On a pool robot, a lid closes over a lift-out filter basket. This part hangs from the lid into the basket's mouth, just ahead of the rear wall, and keeps floating leaves away from the seam in front of the latch.

All positions are from the lid's hinge axis, with the lid shut:

- Two screw bosses in the lid for 2.9 mm screws, 168 mm behind the axis and 56 mm either side of the middle. Their faces are 5 mm above the axis.
- The basket's rim is 1 mm below the axis. Its rear wall is 179.2 mm behind the axis there, and 178 mm at 5 mm below it.
- The mouth is 252 mm wide; cover at least the middle 150 mm.
- The part swings up with the lid through 92 degrees and must not touch the wall.
- It carries only the push of wet leaves, in chlorinated water.
- Quantity: 20,000 a year.

A flat foot and a thin downward blade do the job in one straight-pull moulding. I use clear polycarbonate, which is stiff enough at 2 mm.

The foot is 172 x 13 x 2 mm, with two 3.3 mm holes for the lid's screws. The blade reaches 4 mm below the basket's rim. It tapers from 2 to 1.6 mm in thickness and from 170 to 156 mm in width, so it leaves the mould easily and its ends lead into the mouth.

The swing sets how close it can stand to the wall. The tip's rear corner is 175.8 mm behind the hinge and 5 mm below it, a radius of 175.9 mm. It therefore moves back by only 0.1 mm as the lid starts to rise. The gap to the rear wall is about 2 mm at the tip, so the blade clears it.

The model, in build123d:

```python
"""Lid blade, drawn with the lid shut. x runs across, -y to the rear, z up; the lid's hinge axis lies at y = 68, z = 173.

RIM_Z is the height of the lid's boss faces, DECK_Z that of the basket's rim.
"""

from build123d import *

DRAFT = 0.7  # degrees
CUT = Mode.SUBTRACT
RIM_Z = 178
DECK_Z = 172
BLADE_X, BLADE_Y, BLADE_SCREWS = 86, -107, ((-56, -100), (56, -100))


def level(z):
    return Plane.XY.offset(z)


def oblong(plane, u0, u1, v0, v1, radius=0):
    with BuildSketch(plane) as sketch:
        with Locations(((u0 + u1) / 2, (v0 + v1) / 2)):
            if radius:
                RectangleRounded(abs(u1 - u0), abs(v1 - v0), radius)
            else:
                Rectangle(abs(u1 - u0), abs(v1 - v0))
    return sketch.sketch


def discs(plane, d, spots=((0, 0),)):
    with BuildSketch(plane) as sketch:
        with Locations(*spots):
            Circle(d / 2)
    return sketch.sketch


def drafted(sketch, height, angle=DRAFT):
    """A sketch drawn out so that it narrows as it goes; a negative angle widens it."""
    with BuildPart() as part:
        extrude(sketch, amount=height, taper=angle)
    return part.part


def straight(sketch, height):
    return drafted(sketch, height, 0)


def holes(spots, d, z0, z1):
    return straight(discs(level(z0), d, spots), z1 - z0)


with BuildPart() as blade:
    extrude(oblong(level(RIM_Z - 2), -BLADE_X, BLADE_X, BLADE_Y - 1, BLADE_Y + 12, 0.8), amount=2)
    loft([oblong(level(RIM_Z - 2), 1 - BLADE_X, BLADE_X - 1, BLADE_Y - 1, BLADE_Y + 1), oblong(level(DECK_Z - 4), 8 - BLADE_X, BLADE_X - 8, BLADE_Y - 0.8, BLADE_Y + 0.8)], ruled=True)
    add(holes(BLADE_SCREWS, 3.3, RIM_Z - 3, RIM_Z), mode=CUT)

result = blade.part
```
